- One on each flank of a driverless truck; the pair holds the bumper to the chassis, together with one M8 screw into a stay at the stern (x -166, y 0). 800 a year.
- Datum: steering axis (x forward), centre line (y), floor (z), mm.
- Chassis flank: flat outer face at y 360, from x 126 to the mast rail at x 189, with M8 threads at x 140 and 176, z 92.
- Bumper plate: upper face at z 36.35, inner edge at y 361.
- Worst push: the truck drives its bumper into a wall with 1,650 N, half on each flank, at about z 53.
- Also carries its share of a 10 kg bumper.
- The bumper must come off for repair.

Half of 1,650 N, acting 39 mm below the screws, makes 32 N m in the plane of the lug. A plate 62 mm long and 6.35 mm thick, less the two 9 mm holes, has 2,900 mm³ against that, so the stress is about 11 MPa and mild steel is enough.

It is a flat, laser-cut rectangle that stands on the bumper plate and is welded to it. It lies flat against the chassis, so the push goes into the screws as shear. No bend is needed.

Two 9 mm holes for M8 screws sit 36 mm apart and, with the stay at the stern, stop the bumper from tilting. Each leaves 8.5 mm of steel or more to the edges, and the top ends at z 106 with 8 mm corner radii. The screws go in from outside, within reach of a key.

The part in build123d (millimetres):

```python
"""Bumper lug."""

import math
from typing import NamedTuple
from build123d import *

X, Y, Z = Vector(1, 0, 0), Vector(0, 1, 0), Vector(0, 0, 1)
SIDES = (1, -1)  # left, right
CUT = Mode.SUBTRACT
HOME = Location()
T6 = 6.35
CLEARANCE = {3: 3.4, 4: 4.5, 5: 5.5, 6: 6.6, 8: 9, 10: 11, 12: 13.5, 16: 17.5}
CAP, BUTTON, SUNK = "ISO4762", "ISO7380", "ISO10642"
HEADS = {  # across, high, key
    CAP: {3: (5.5, 3, 2.5), 4: (7, 4, 3), 5: (8.5, 5, 4), 6: (10, 6, 5), 8: (13, 8, 6), 10: (16, 10, 8), 12: (18, 12, 10)},
    BUTTON: {4: (7.6, 2.2, 2.5), 5: (9.5, 2.75, 3), 6: (10.5, 3.3, 4), 8: (14, 4.4, 5)},
    SUNK: {4: (8.96, 2.48, 2.5)},
}
MAST_X = 240
MAST_HALF = 360
RAIL_DEEP = 101.6
RAIL_BACK = MAST_X - RAIL_DEEP / 2
SIDE_X = 126
BUMPER_Z = (30, 76)
BUMPER_DECK = BUMPER_Z[0] + T6
BUMPER_LUG_TOP = 106


class Screws(NamedTuple):
    """Like screws. Each seat lies under a head with its Z outward; the set repeats at each place in `on`."""

    standard: str
    d: int
    length: int
    grip: float
    seats: list
    on: tuple = (HOME,)

    @property
    def placed(self):
        return self._replace(seats=[place * seat for place in self.on for seat in self.seats], on=(HOME,))


def facing(way, *points):
    """A place at each point, with its Z along way and, where it can be, its Y upward."""
    across = X if abs(Vector(way).Z) > 0.999 else Z.cross(Vector(way))
    return [Location(Plane(point, x_dir=across, z_dir=way)) for point in points]


BUMPER_SCREWS = Screws(BUTTON, 8, 16, T6, [seat for side in SIDES for seat in facing(side * Y, *[(x, side * (MAST_HALF + T6), 92) for x in (140, 176)])])


def outline(corners):
    """A face through corners (u, v) or (u, v, radius)."""
    points, turns = [Vector(*corner[:2]) for corner in corners], []
    for k, (corner, point) in enumerate(zip(corners, points)):
        if len(corner) < 3 or not corner[2]:
            turns.append([point])
            continue
        back, on = (points[k - 1] - point).normalized(), (points[(k + 1) % len(points)] - point).normalized()
        half = math.acos(back.dot(on)) / 2
        reach, rise = corner[2] / math.tan(half), corner[2] / math.sin(half) - corner[2]
        turns.append([point + back * reach, point + (back + on).normalized() * rise, point + on * reach])
    edges = []
    for turn, following in zip(turns, turns[1:] + turns[:1]):
        if len(turn) > 1:
            edges.append(Edge.make_three_point_arc(*turn))
        edges.append(Edge.make_line(turn[-1], following[0]))
    return Face(Wire(edges))


def along_y(sketch, ys, mode=Mode.ADD):
    """Extrudes an (x, z) sketch."""
    extrude(Plane.XZ.offset(-ys[0]) * sketch, ys[1] - ys[0], dir=Y, mode=mode)


def turned(profile, mode=Mode.ADD, place=HOME):
    """Revolves an (r, z) profile about the Z axis of place."""
    revolve(place * (Plane.XZ * outline(profile)), Axis.Z.located(place), mode=mode)


def disc(d, zs, places=(HOME,), mode=Mode.ADD):
    """A cylinder on the Z axis of each place."""
    with Locations(*[place * Pos(0, 0, sum(zs) / 2) for place in places]):
        Cylinder(d / 2, zs[1] - zs[0], mode=mode)


def bore(d, zs, places=(HOME,)):
    disc(d, zs, places, CUT)


def clear(screws):
    """Clearance holes under the heads."""
    bore(CLEARANCE[screws.d], (-screws.grip - 1, 1), screws.seats)
    if screws.standard == SUNK:
        across = HEADS[SUNK][screws.d][0]
        for seat in screws.seats:
            turned([(0, 1), (across / 2 + 1, 1), (0, -across / 2)], CUT, seat)


with BuildPart() as lug:
    along_y(outline([(SIDE_X + 1, BUMPER_DECK), (RAIL_BACK, BUMPER_DECK), (RAIL_BACK, BUMPER_LUG_TOP, 8), (SIDE_X + 1, BUMPER_LUG_TOP, 8)]), (MAST_HALF, MAST_HALF + T6))
    clear(BUMPER_SCREWS)

result = lug.part
```
